A lever locks each arm of a folding quadcopter by pulling on a hook; this piece is what touches the hook. It sits between the lever's cheeks, 20.4 mm apart, on an M4 screw that pulls the cheeks together.

Take the lever's pivot as datum, with the lever shut. The screw's axis is 21 mm outward and 1.2 mm up. The hook's face is 17 mm outward and 20 mm wide. It is upright up to 0.7 mm above the pivot and curves away above that with a 9 mm radius. At the middle setting the contact must be at 0.7 mm, and the lever must stay past dead centre at every setting.

The pull is 400 N, with sliding at each closing, in dust and rain. Fitters must be able to take up 0.5 mm of scatter or wear either way, without spare sizes. We need 480 a year.

Adjustment without spare sizes suggests an eccentric: a sleeve whose bore lies off centre, turned on its screw and then clamped. It is turned from stainless steel 303, which machines freely and stands rain, and the bore is drilled in a jig.

The sleeve is 8 mm across, so its surface meets the hook 17 mm out when its centre is 21 mm out. The 4.1 mm bore is 0.5 mm off centre. With the thick side down, the centre lies 0.7 mm above the lever's pivot, where contact is wanted. Turning it either way from there moves the contact in or out by up to 0.5 mm. At full adjustment the centre has risen to 1.2 mm, and on the hook's 9 mm curve the lever is still about 1.5° past dead centre.

The thin wall is still 4 − 2.05 − 0.5 = 1.45 mm. A 2.5 mm tommy hole goes into the thick side, where there is metal to spare. The length is 20.36 mm, so the cheeks close only 0.04 mm before they grip it.

The model, in build123d:

```python
"""Lock pin. Its bore lies off centre. A tommy hole in the thick side turns it while its screw is loose.

The origin is the sleeve's own middle, at the middle setting 21 mm outward and 0.7 mm up from the lever's pivot.
Z runs along the sleeve and X points up, so the thick side, at -X, is down.
"""

from build123d import *

SMALL_EDGE = 0.3
LUG_W = 20
CHANNEL_W = LUG_W + 0.4
LOCK_PIN_D, LOCK_PIN_L, LOCK_PIN_BORE, TOMMY_D = 8, CHANNEL_W - 0.04, 4.1, 2.5
LOCK_THROW = 0.5  # the lock pin is an eccentric sleeve: turned on its screw, it takes up scatter and wear
X = Vector(1, 0, 0)


def facing(point, way):
    """A place at point whose Z runs along way; a hole is drilled in from that side."""
    return Plane(origin=point, z_dir=way).location


with BuildPart() as part:
    Cylinder(LOCK_PIN_D / 2, LOCK_PIN_L)
    chamfer(part.edges().filter_by(GeomType.CIRCLE), SMALL_EDGE)
    with Locations((LOCK_THROW, 0, 0)):
        Hole(LOCK_PIN_BORE / 2)
    with Locations(facing((-LOCK_PIN_D / 2, 0, 0), -X)):
        Hole(TOMMY_D / 2, LOCK_PIN_D / 2)

result = part.part
```
